- Keeps splashing water out where a rubber cable enters an outdoor plug, -25 to +40 °C. The cable is held elsewhere.
- Cables: anything from 12 to 20 mm across, fitted on site. The fitter may trim the piece with a knife.
- Datum: the housing's ledge, a flat ring facing rearward with a 24 mm hole.
- Seat behind the ledge: 30 mm bore.
- Clamp ring: 29.6 mm outside, 25.6 mm inside. It starts 2.5 mm from the ledge and stops 2 mm from it when the gland is tight.
- Forward of the ledge there is 60 mm of free length to the terminals.
- Yearly need: 200,000.

A single lip can't serve 12 to 20 mm without a large stretch, so I step it. The first lip is 15 mm across and the one at the tip 11 mm. Cables of 12 to 16 mm use the tip, stretched by 45% at most. For 16 to 20 mm the fitter cuts the tip off, and the 15 mm lip stretches by up to 33%.

Chloroprene suits weather and a rubber sheath. The lips are 1.2 mm thick, so they stretch over the cable by hand. Each has a straight land 1.5 mm long.

The flange is 29.6 mm across and 2.5 mm thick. The clamp ring squeezes it to 2 mm, or 20%, which seals the ledge. The neck is 22.8 mm outside, clear of the 24 mm hole, and the bore at the flange passes a 20 mm cable with 0.4 mm to spare.

It is compression moulded, with its partings at the flange's rim and the tip, away from the sealing faces.

The part in CadQuery (millimetres):

```python
"""Cable seal. A stepped grommet that stretches over the cable; for cables over 16 its tip is cut off. The clamp ring presses its flange on the ledge.
The origin lies in the flange's rear face, 2.5 mm behind the ledge before the gland is tightened; +Z points forward, to the terminals."""

import cadquery as cq

THROAT_R = 10.2
RING_R = 14.8
SEAL_FLANGE_T, LIP_T, LIP_LAND, LIPS = 2.5, 1.2, 1.5, ((7.5, 7), (5.5, 11.5))  # radius and height of each lip

lips = [(r, z + rise) for r, z in LIPS for rise in (0, LIP_LAND)]
seal = (
    cq.Workplane("XZ")
    .polyline([(RING_R, SEAL_FLANGE_T), (RING_R, 0), (THROAT_R, 0), (THROAT_R, SEAL_FLANGE_T), *lips,
               *[(r + LIP_T, z) for r, z in reversed(lips)], (THROAT_R + LIP_T, SEAL_FLANGE_T)])
    .close()
    .revolve(360, (0, 0, 0), (0, 1, 0))
)
seal = seal.faces("<Z").edges(cq.selectors.RadiusNthSelector(0)).fillet(1)
seal = seal.faces("|Z").faces("<Z[1]").edges(cq.selectors.RadiusNthSelector(0)).fillet(0.5)

result = seal
```
